A robot's tool end swings ±125° about a head, which itself turns about the forearm's axis. This part is the swinging housing. Datum: the wrist centre; x toward the tool, y along the swing axis.

- The head stands between y = 50 and −53.5, about 60 mm in radius. Its neck runs back along −x, 47 mm to either side in z and from y = −51 to 48, and widens behind x = −145.
- Swing reducer: seat y = 92, body 156, flange 192, twelve M8 and an 8 mm dowel on a 174 circle; peak 2.7 kN m. Its cover carries a shaft bearing and centres in a 194 bore of the housing, from y = 106 outward.
- Tool reducer: the same sizes, seat x = 176; peak 2.1 kN m.
- Two gear shafts parallel to y, at x = 0 and 100, in cartridges of 50 mm, the first of which runs in a bearing in the head. Their gears are 104 mm across and lie from y = −86 to −104, in oil. A bevel pair takes the drive on from the second shaft to the tool reducer.
- A cover closes the gears at y = −110, on eight M6.
- M8 zeroing cartridges at (−122, 77, 0) and (160.5, 0, −100).
- Payload 210 kg, 215 mm ahead.
- 1,000 a year.

The load should enter the head from both sides, so I make two legs: one holds the swing reducer, the other the gear cartridges, one of which carries the head's far bearing. A single leg would put all the tilt on the reducer.

The housing keeps two gear shafts 100 mm apart under load. I choose ductile iron, more than twice as stiff as aluminium. It is sand cast with a core between the legs, and machined from four sides.

The gear leg's inner face is at y = −56, 2.5 mm clear of the head. The gears run in machined pockets of 108 mm, 2 mm clear of their tips. A cored way leads from there to the tool reducer, for the bevel gears and the oil, and a small plug below drains it. With the wrist level, the tool reducer's chamber keeps the oil below z = −34: turn the gear leg down, so that this runs over into the leg, then level the wrist and drain again. Both reducer seats are bored 156 with twelve M8 threads. Two cast ears carry the zeroing cartridges, each over a spot that is milled flat.

The part in CadQuery (millimetres):

```python
"""Wrist fork. A5 is the swing axis, A6 the tool's."""

import math
import cadquery as cq

X, Y, Z = cq.Vector(1, 0, 0), cq.Vector(0, 1, 0), cq.Vector(0, 0, 1)
STOCK = 4  # left on a cast face that is machined
LEAD_IN = 0.8
PITCH = {6: 1, 8: 1.25, 10: 1.5}
CENTRE = ((0, 0),)

# The cycloidal reducers of both axes have the same case
GEAR_BODY_D = 156
GEAR_FLANGE_D = 192
CASE_SCREWS = (8, 12, 174)  # thread, count, pitch circle
GEAR_BACK, GEAR_FACE = -42, 16  # the carrier's two faces

GAUGE_REACH = 30
GAUGE_GAP = 1.5
HEAD_Y = 50
LEG_IN = 56
FORK_R, FORK_IN, FORK_OUT, FORK_NOSE_R = 110, 54, 110, 97
A5_SEAT_Y, A6_SEAT_X = HEAD_Y - GEAR_BACK, 176
LEG = ((-96, 0), (-72, 54), (0, 82), (84, 73), (164, 46))  # half outline of the gear leg and its cover
LEG_FLOOR = -78
COVER_SCREWS = [(x, s * z) for x, z in ((-68, 36), (-5, 67), (66, 62), (146, 39)) for s in (1, -1)]
A5_GAUGE_R = 122
A6_GAUGE_R = 100
MODULE = 2
CROSS_Z = 50
LAY_X = MODULE * CROSS_Z
CARTRIDGE_D = 50
CARTRIDGE_STOP = 76
GEAR_POCKET_D = 108
GEAR_CORE_D = 102


def on(origin, normal):
    """A work plane that looks along normal."""
    return cq.Plane(origin, Y if abs(normal.x) > 0.5 else X, normal)


def side(y, x=0, z=0):
    """The plane at y, seen from -y: its points are (x, z)."""
    return on((x, y, z), -Y)


def polar(r, angle):
    return (r * math.cos(math.radians(angle)), r * math.sin(math.radians(angle)))


def ring(count, circle):
    """Points on a pitch circle, half a step off the x axis."""
    return [polar(circle / 2, 180 / count + 360 * k / count) for k in range(count)]


def outline(points, radius=0):
    """A closed polygon; a point's third number, or radius, rounds its corner."""
    corners = [p[:2] for p in points]
    sketch = cq.Sketch().polygon([*corners, corners[0]])
    for p in points:
        if r := p[2] if len(p) > 2 else radius:
            corner = cq.selectors.NearestToPointSelector((p[0], p[1], 0))
            sketch = sketch.reset().vertices(corner).fillet(r)
    return sketch.reset()


def oblong(length, width, radius=0, at=(0, 0)):
    x, y = at
    return outline([(x + i * length / 2, y + j * width / 2) for i, j in ((-1, -1), (1, -1), (1, 1), (-1, 1))], radius)


def prism(sketch, plane, height):
    return cq.Workplane(plane).placeSketch(sketch).extrude(height)


def spun(profile, plane):
    """Revolves a profile of (radius, height) about the plane's normal."""
    radial = cq.Plane(plane.origin, plane.xDir, -plane.yDir)
    return cq.Workplane(radial).placeSketch(outline(profile)).revolve(360, (0, 0, 0), (0, 1, 0))


def drum(d, z0, z1, plane):
    return cq.Workplane(plane).workplane(offset=z0).circle(d / 2).extrude(z1 - z0)


def stacked(*layers):
    """A ruled loft through (y, sketch) layers."""
    sketches = [sketch.moved(cq.Location((0, 0, -y))) for y, sketch in layers]
    return cq.Workplane("XZ").placeSketch(*sketches).loft(ruled=True)


def cutters(plane, points, profile):
    """The same turned cutter at each point of a plane."""
    tool = spun(profile, on((0, 0, 0), Z)).val()
    return cq.Workplane(plane).pushPoints(points).eachpoint(lambda loc: tool.moved(loc), True)


def drill_point(radius, z):
    return [(radius, z), (0, z - radius / math.tan(math.radians(59)))]


def pocket(plane, d, depth, points=CENTRE, rise=0):
    return cutters(plane, points, [(0, rise), (d / 2, rise), (d / 2, -depth), (0, -depth)])


def faced(plane, d, rise=STOCK + 1):
    """A face, counterbore or spot face with its floor on the plane."""
    return pocket(plane, d, 0, rise=rise)


def seat(plane, d, depth):
    """An H7 bore with a lead-in."""
    r = d / 2
    return cutters(plane, CENTRE, [(0, 0), (r + LEAD_IN, 0), (r, -LEAD_IN), (r, -depth), (0, -depth)])


def drilled(plane, points, d, depth):
    return cutters(plane, points, [(0, 0), (d / 2, 0), *drill_point(d / 2, -depth)])


def reamed(plane, points, d, depth):
    r = d / 2
    return cutters(plane, points, [(0, 0), (r, 0), (r, -depth), (r - 0.1, -depth), *drill_point(r - 0.1, -depth - 2)])


def tapped(plane, points, d, depth, pitch=0):
    pitch = pitch or PITCH[d]
    r, core_r = d / 2, round(d - pitch + 0.01, 1) / 2
    core_depth = depth + 3 * pitch
    return cutters(plane, points, [(0, 0), (r, 0), (r, -depth), (core_r, -depth), *drill_point(core_r, -core_depth)])


def case_seat(plane, depth):
    """Bore, screw ring and dowel hole for a reducer's case."""
    thread, count, circle = CASE_SCREWS
    return [seat(plane, GEAR_BODY_D, depth), tapped(plane, ring(count, circle), thread, 2 * thread),
            reamed(plane, [(circle / 2, 0)], 8, 11)]


def small_port(plane, depth, rise):
    return [faced(plane, 17.5, rise), tapped(plane, CENTRE, 10, 10, 1), drilled(plane, CENTRE, 8, depth)]


def leg_outline(size=1):
    """The gear leg seen from the side, scaled about its middle."""
    middle = (LEG[0][0] + LEG[-1][0]) / 2
    points = [(middle + (x - middle) * size, z * size) for x, z in [*((x, -z) for x, z in LEG[:0:-1]), *LEG]]
    return cq.Sketch().spline(points).close().assemble().reset()


TOOL_SEAT = A6_SEAT_X + GEAR_FACE
A5_GAUGE_Y = 45.5 + GAUGE_GAP + GAUGE_REACH
A6_GAUGE_X = TOOL_SEAT - GAUGE_GAP - GAUGE_REACH
ALONG_X, ALONG_Y = on((0, 0, 0), X), on((0, 0, 0), Y)
FORK_RING, A5_SEAT = on((0, FORK_OUT, 0), Y), on((0, A5_SEAT_Y, 0), Y)
A6_SEAT, LEG_FACE = on((A6_SEAT_X, 0, 0), X), side(-FORK_OUT)
A5_GAUGE = on((-A5_GAUGE_R, A5_GAUGE_Y, 0), Y)
LEG_PLUG, CROSS_POINTS = on((30, -93, -78), -Z), ((0, 0), (LAY_X, 0))

FORK_CUTS = [
    faced(FORK_RING, 2 * FORK_R + 8),
    seat(FORK_RING, GEAR_FLANGE_D + 2, FORK_OUT - A5_SEAT_Y),
    *case_seat(A5_SEAT, 41),
    faced(A6_SEAT, 2 * A6_GAUGE_R + 32),
    *case_seat(A6_SEAT, 43),
    cq.Workplane(LEG_FACE).center(34, 0).rect(330, 182).extrude(STOCK + 1),
    pocket(LEG_FACE, GEAR_POCKET_D, FORK_OUT + LEG_FLOOR - STOCK, CROSS_POINTS),
    *small_port(LEG_PLUG, 30, 9),
    pocket(side(LEG_FLOOR), CARTRIDGE_D + 6, -LEG_FLOOR - CARTRIDGE_STOP, CROSS_POINTS),
    tapped(LEG_FACE, COVER_SCREWS, 6, 14),
    *(seat(side(-CARTRIDGE_STOP, x), CARTRIDGE_D, CARTRIDGE_STOP - y) for x, y in ((0, LEG_IN - 1), (LAY_X, 6))),
    faced(A5_GAUGE, 22),
    tapped(A5_GAUGE, CENTRE, 8, 27),
    tapped(A6_SEAT, [(0, -A6_GAUGE_R)], 8, 22),
    *(cq.Workplane(on((A6_GAUGE_X + x, 0, 10.5 - A6_GAUGE_R), -Z)).slot2D(72 + 22, 22, 90).extrude(24) for x in (-11, -30)),
]


def fork_skin():
    nose = spun([(0, 90), (40, 90), (FORK_NOSE_R - 1, 130, 10), (FORK_NOSE_R, A6_SEAT_X + STOCK), (0, A6_SEAT_X + STOCK)], ALONG_X)
    web = prism(outline([(61, 0, 24), (108, -66, 10), (150, -56), (150, 56), (108, 66, 10)]), side(FORK_IN + 6), 2 * FORK_IN + 12)
    head = spun([(0, FORK_IN), (FORK_R, FORK_IN, 4), (FORK_R - 2, FORK_OUT + STOCK, 8), (0, FORK_OUT + STOCK)], ALONG_Y)
    arm = stacked(*((y, outline([(30, -z), (x, -tip), (x, tip), (30, z)], 8))
                    for y, z, x, tip in ((FORK_IN + 1, 102, 166, 72), (FORK_OUT - 8, 94, 158, 26))))
    # ears for the A5 and the A6 cartridge
    a5_ear = stacked(*((y, oblong(52 - 2 * less, 32 - 2 * less, 15 - less, (10 - A5_GAUGE_R, 0)))
                       for y, less in ((FORK_IN + 5, 0), (A5_GAUGE_Y + 2, 1))))
    a6_ear = stacked(*((y, oblong(21 - 2 * less, 32 - 2 * less, 2, (A6_SEAT_X - 8, 4 - A6_GAUGE_R)))
                       for y, less in ((-13, 0.5), (0, 0), (13, 0.5))))
    leg = stacked((-LEG_IN, leg_outline(1.03)), (-FORK_OUT - STOCK, leg_outline()))
    return nose.union(web).union(head).union(arm).union(a5_ear).union(a6_ear).union(leg)


def fork_rooms():
    # the oil's way to the A6 gear
    oil_way = drum(GEAR_CORE_D - 2, 62, 80, side(0, LAY_X)).intersect(prism(oblong(30, 80, 0, (152, 0)), side(-60), 22))
    train = (
        spun([(0, LAY_X), (29, LAY_X), (29, 131), (68, 131), (74, 137), (74, A6_SEAT_X + 24), (0, A6_SEAT_X + 24)], ALONG_X)
        .union(drum(45, -22, 90, side(0, LAY_X)))
        .union(drum(45, 40, 90, side(0)))
        .union(prism(oblong(LAY_X + GEAR_CORE_D, GEAR_CORE_D, GEAR_CORE_D / 2 - 0.1, (LAY_X / 2, 0)), side(LEG_FLOOR), 56))
        .union(oil_way)
    )
    gear = spun([(0, 40), (74, 40), (74, A5_SEAT_Y + STOCK), (93, A5_SEAT_Y + STOCK), (93, FORK_OUT + 24), (0, FORK_OUT + 24)], ALONG_Y)
    return train, gear


fork = fork_skin()
for room in fork_rooms():
    fork = fork.cut(room)
for tool in FORK_CUTS:
    fork = fork.cut(tool)

result = fork
```
